- Floor, left side and right side of the vessel that holds liquid ice cream mix above a freezing cylinder. Its flat front and back are welded on later.
- Must hold at least 8 litres with the level no more than 155 mm over the floor, drain fully, and be easy to wipe.
- Datum: the feed pipe's axis and the top of the surrounding roof. The rim stands 40 mm above the roof, to keep spills out.
- Feed socket: 31.75 mm outside diameter, ending level with the floor.
- A stirrer motor hangs below, with a 9.5 mm shaft and two M3 screws 17 mm apart. A stand pipe, 28.6 mm across and 160 mm high, is welded to the floor round all three and keeps them dry. An M8 level probe also passes the floor, sealed by an O-ring. An air tube stands in the feed and ends 168 mm over the floor.
- Room, insulation included: a frame tube 187 mm in front of the feed axis; the freezer's drive motor 74 mm behind it; the freezer's casing 178 mm below the roof; 560 mm between uprights.
- A copper cooling coil is soldered underneath.
- 60 a year.

Height is the scarce size. With about 29 mm of insulation and casing under it, the floor's lowest point can lie 148 mm below the roof, so with the 40 mm rim the hopper is 188 mm high. The plan then gives the volume: 320 × 210 mm outside, filled to 154 mm, holds about 10 litres.

The trough is one 1.21 mm sheet of 304 with two bends of 6 mm inside radius. That leaves no weld along the floor's left and right edges, and a cloth reaches into them. Thin sheet also passes cold from the coil.

The feed hole lies 63 mm behind the middle, which keeps the back clear of the drive motor: with insulation and casing it reaches 73 mm behind the feed axis. The front reaches 184 mm before it, and clears the frame tube by 3 mm. The hole's 31.95 mm diameter lets the socket be welded in flush, so no lip holds mix back. A level floor wouldn't drain fully: each millimetre of mix left on it is 66 ml. So before the sides are bent up, the floor is creased from the feed hole to its four corners, and falls 3 mm from its edges to the hole, about 1 in 50 where it is flattest. The hole keeps its height, or the feed pipe's end would stand proud in it and hold mix back. So the edges lie 3 mm higher than the hole and the sides are 185 mm high, which costs about 0.13 litres and leaves about 9.9.

The pieces that touch the floor have to follow it, and their designers are asked for this: the flat front and back become 185 mm high; the cooling coil is bent to the slopes, up to 2.8 mm higher than a flat one, so that it can be soldered all along; and the two tubes that keep the foam off motor and probe become 3 mm longer and are cut to the slope. Motor, stand pipe and probe stand square to the floor and so lean by 1.2°. That shifts the pipe's top by 3.3 mm toward the middle, where there is room.
 The stirrer's hole is 112 mm to one side and the probe's 120 mm to the other, clear of the feed. The hopper is passivated once it is welded.

CAD program (CadQuery, mm):

```python
"""Mix hopper, about the middle of its plan, with its floor's underside at z = 0 by the feed hole and its front toward -y. The feed's axis is at x = 0, y = 63, and the roof's top at z = 148."""

import cadquery as cq

CLEAR = {2: 2.4, 2.5: 2.9, 3: 3.4, 4: 4.5, 5: 5.5, 6: 6.6, 8: 9}  # ISO 273 clearance holes

PANEL_T = 1.21
SIDES = (1, -1)

GEARMOTOR_HOLES = [(0, side * 8.5) for side in SIDES]


def trough(w, d, h, radius):
    """Floor and two sides of a vessel. Its ends are welded on all round."""
    length = d - 2 * PANEL_T
    room = (
        cq.Workplane("XY", origin=(0, 0, PANEL_T))
        .box(w - 2 * PANEL_T, length + 2, h, centered=(True, True, False))
        .edges("|Y and <Z")
        .fillet(radius)
    )
    return (
        cq.Workplane("XY")
        .box(w, length, h, centered=(True, True, False))
        .edges("|Y and <Z")
        .fillet(radius + PANEL_T)
        .cut(room)
    )


FEED_Y = 358
SOCKET = (31.75, 25, 30)
HOPPER, HOPPER_Y, HOPPER_R = (320, 210, 188), 295, 6  # it holds 10 l under the ends of stand pipe and air tube; its rim stands over the roof
AGITATOR_X = 112
AGITATOR_SHAFT = (9.525, 4, 180)
AGITATOR_SCREWS = [(AGITATOR_X + x, y) for x, y in GEARMOTOR_HOLES]
PROBE_X = -120
FLOOR_FALL, FALL_END = 3, (7, 14)  # from the floor's edges to the feed hole; the slopes end inside the hole, this far from its axis in x and y


def floor_dish():
    """The room between the floor's four slopes and the level of its edges."""
    (w, d, _), (wide, deep), feed = HOPPER, FALL_END, FEED_Y - HOPPER_Y
    x, y = w / 2 - HOPPER_R - PANEL_T - 0.2, d / 2 - PANEL_T  # the slopes begin just inside the bends, and at the ends
    across = (
        cq.Workplane("YZ", origin=(-w / 2, 0, 0))
        .polyline([(-y, FLOOR_FALL), (feed - deep, 0), (feed + deep, 0), (y, FLOOR_FALL)])
        .close()
        .extrude(w)
    )
    return (
        cq.Workplane("XZ")
        .polyline([(-x, FLOOR_FALL), (-wide, 0), (wide, 0), (x, FLOOR_FALL)])
        .close()
        .extrude(d, both=True)
        .intersect(across)
    )


blank, dish = trough(*HOPPER[:2], HOPPER[2] - FLOOR_FALL, HOPPER_R), floor_dish()
hopper = (
    blank.translate((0, 0, FLOOR_FALL))
    .union(dish)  # the level floor is creased down to the feed hole
    .cut(dish.translate((0, 0, PANEL_T)))
)
for places, d in (
    ([(0, FEED_Y - HOPPER_Y)], SOCKET[0] + 0.2),
    ([(AGITATOR_X, 0)], AGITATOR_SHAFT[0] + 0.5),
    ([(PROBE_X, 0)], 8.2),
    (AGITATOR_SCREWS, CLEAR[3]),
):
    hopper = hopper.cut(
        cq.Workplane("XY", origin=(0, 0, -1))
        .pushPoints(places)
        .circle(d / 2)
        .extrude(FLOOR_FALL + PANEL_T + 2)
    )

result = hopper
```
